First segment of a prosthetic thumb, between a metal carrier and the thumb's tip. 100 a year; light, sweat-proof, pleasant to touch.

Datum: the knuckle hinge; x along the segment, z to the thumb's back.
- Carrier: nose 10.6 mm wide, 8 mm radius. The segment swings 20 degrees out and 25 in.
- Tip: hinged at x = 26, with a tongue 10.3 mm wide and 8.6 mm in radius.
- Both hinges: 3 mm pins in bought flanged bushes, 4.5 mm across and 3 long, flange 7.5 x 0.75.
- Drive: a toothed sector, 4 mm thick, turns about the knuckle and pushes the segment by a 3 mm pin, 14 long, at (9.8, -5).
- Coupling: a strut 4 mm thick crosses the segment from (1.1, 5.4) to (24.6, -6.3). Its far pin, 2 mm and 14 long, belongs to the tip and swings with it.
- Load: 49 N at the thumb's tip, which puts up to 365 N on the drive pin.

Two forks, a crossing strut and a sector must share one small shell. Such a shape suits powder sintering, and at 100 a year it needs no tool. PA12 is light and stands sweat.

The segment is 17 mm wide with 11.2 mm between its cheeks, which clears nose and tongue. Inside each cheek a recess stops the bush's flange 0.2 mm from the carrier's nose, so the flange guides the hinge sideways. The bush's end is then flush with the cheek. At the tip's hinge a boss stands 1 mm proud of each cheek.

A crosspiece between the cheeks holds the drive pin, slotted 4.6 mm wide for the sector. The pin keeps 9.4 mm in nylon: 365 / (3 × 9.4) = 13 MPa.

The tip's coupling pin is longer than the gap between the cheeks. Curved slots of 2.6 mm in both cheeks let it in and leave its ends free to swing.

The bores are 4.47 and 2.97 mm for press fits, finer than sintering can hold, so they are sintered small and reamed. Outer edges are rounded by 3.8 mm.

CAD program (FreeCAD, mm):

```python
"""Thumb base."""

import math
import FreeCAD as App
import Part
from FreeCAD import Vector

THUMB_RANGE = (-20, 25)
PRESS = 0.02
NYLON_PRESS = PRESS + 0.01
CRANK_PIN = 3
LINK_PIN = 2
BUSH_D = 4.5
BUSH_FLANGE = (7.5, 0.75)
BUSH_PLAY = 0.2
FLANGE_ROOM = 8.6
LEAD_IN = 0.3
NOSE_WIDTH = 10.6
NOSE_R = 8
SECTOR_SLOT = 4.4
DIGIT_WIDTH = 17
FORK_GAP = 11.2
EDGE_R = 3.8
THUMB_SEGMENT, THUMB_BASE_R, THUMB_JOINT_R, THUMB_BOSS, THUMB_BOSS_HEIGHT = 26, 10.5, 9, 9, 1
THUMB_RIB, THUMB_RIB_HEIGHT = [(THUMB_SEGMENT, 0, 3.6), (10, 1.8, 5)], 0.5  # it widens from the boss toward the palm
THUMB_HEAD = (-1.4, -6.3)
SECTOR_PIN = (9.8, -5)
Y = Vector(0, 1, 0)


def block(x, y, z):
    return Part.makeBox(x[1] - x[0], y[1] - y[0], z[1] - z[0], Vector(x[0], y[0], z[0]))


def rod(at, along, d, length):
    return Part.makeCylinder(d / 2, length, Vector(*at), along)


def lead_in(at, along, d):
    return Part.makeCone(d / 2 + LEAD_IN, 0, d / 2 + LEAD_IN, Vector(*at), along)


def cross_hole(at, d, *mouths):
    """A hole along y, with a lead-in on each of these faces."""
    tools = [rod((at[0], -15, at[1]), Y, d, 30)]
    for y in mouths:
        tools.append(lead_in((at[0], y, at[1]), Y * -math.copysign(1, y), d))
    return tools


def rim(circles, y):
    """The outline round a ring of circles (x, z, r) that are listed anticlockwise."""
    tangents = []
    for (x0, z0, r0), (x1, z1, r1) in zip(circles, circles[1:] + circles[:1]):
        tangents.append(math.atan2(z1 - z0, x1 - x0) - math.acos((r0 - r1) / math.hypot(x1 - x0, z1 - z0)))
    spot = lambda c, a: Vector(c[0] + c[2] * math.cos(a), y, c[1] + c[2] * math.sin(a))
    edges = []
    for k, circle in enumerate(circles):
        a, b = tangents[k - 1], tangents[k]
        edges.append(Part.Arc(spot(circle, a), spot(circle, a + (b - a) % math.tau / 2), spot(circle, b)).toShape())
        edges.append(Part.LineSegment(spot(circle, b), spot(circles[(k + 1) % len(circles)], b)).toShape())
    return Part.Face(Part.Wire(edges))


def pin_slot(hinge, pin, start, end):
    """The curved slot in both cheeks through which the strut's pin goes in, and in which its ends run clear."""
    r, angle = math.hypot(*pin), math.atan2(pin[1], pin[0])
    a, b = angle - math.radians(end + 2), angle - math.radians(start - 2)
    w = LINK_PIN / 2 + 0.3
    spot = lambda radius, t, ahead=0: Vector(
        hinge + radius * math.cos(t) - ahead * math.sin(t), -10, radius * math.sin(t) + ahead * math.cos(t))
    edges = [
        Part.Arc(spot(r + w, a), spot(r + w, (a + b) / 2), spot(r + w, b)).toShape(),
        Part.Arc(spot(r + w, b), spot(r, b, w), spot(r - w, b)).toShape(),
        Part.Arc(spot(r - w, b), spot(r - w, (a + b) / 2), spot(r - w, a)).toShape(),
        Part.Arc(spot(r - w, a), spot(r, a, -w), spot(r + w, a)).toShape(),
    ]
    return Part.Face(Part.Wire(edges)).extrude(Y * 20)


BUSH_SEAT = NOSE_WIDTH / 2 + BUSH_PLAY + BUSH_FLANGE[1]


def bush_seats(x, stock):
    """A hinge's bore, and the recesses on whose floors its two bushes stop."""
    tools = cross_hole((x, 0), BUSH_D - NYLON_PRESS - stock)
    tools.append(rod((x, -BUSH_SEAT, 0), Y, FLANGE_ROOM, 2 * BUSH_SEAT))
    for way in (1, -1):
        tools.append(lead_in((x, way * BUSH_SEAT, 0), Y * way, BUSH_D - NYLON_PRESS))
    return tools


stock = 0

part = rim([(0, 0, THUMB_BASE_R), (THUMB_SEGMENT, -0.6, THUMB_JOINT_R + 0.6), (5, 4.1, 8)], -DIGIT_WIDTH / 2).extrude(Y * DIGIT_WIDTH)
part = part.makeFillet(EDGE_R, [e for e in part.Edges if abs(e.CenterOfMass.y) > 1])

# the forks and the room between them
outline = [(-14, -14), (8.5, -14), (6.5, -5), (6.5, -2.3), (13, -2.3), (15, -8.3), (21, -8.3), (21, -14), (40, -14), (40, 14), (19.5, 14), (19.5, 7.8), (0, 8.3), (0, 14), (-14, 14)]
points = [Vector(x, -FORK_GAP / 2, z) for x, z in outline]
room = [
    Part.Face(Part.makePolygon(points + points[:1])).extrude(Y * FORK_GAP),
    rod((0, -FORK_GAP / 2, 0), Y, 2 * (NOSE_R + 0.3), FORK_GAP),
    rod((THUMB_SEGMENT, -FORK_GAP / 2, 0), Y, 2 * THUMB_JOINT_R, FORK_GAP),
    block((0, 13.5), (-SECTOR_SLOT / 2 - 0.1, SECTOR_SLOT / 2 + 0.1), (-14, 0)),
    block((0, 16), (-SECTOR_SLOT / 2 - 0.1, SECTOR_SLOT / 2 + 0.1), (-8.3, 0)),
]
for tool in room:
    part = part.cut(tool)
part = part.removeSplitter()

for way in (1, -1):
    part = part.fuse(rod((THUMB_SEGMENT, way * (DIGIT_WIDTH / 2 - 1), 0), Y * way, THUMB_BOSS, 1 + THUMB_BOSS_HEIGHT)).removeSplitter()
    part = part.fuse(rim(THUMB_RIB, way * (DIGIT_WIDTH / 2 - 1)).extrude(Y * (way * (1 + THUMB_RIB_HEIGHT)))).removeSplitter()

holes = [pin_slot(THUMB_SEGMENT, THUMB_HEAD, *THUMB_RANGE)]
for x in (0, THUMB_SEGMENT):
    holes += bush_seats(x, stock)
holes += cross_hole(SECTOR_PIN, CRANK_PIN - NYLON_PRESS - stock, DIGIT_WIDTH / 2)
for tool in holes:
    part = part.cut(tool)

result = part.removeSplitter()
Part.show(result)
```
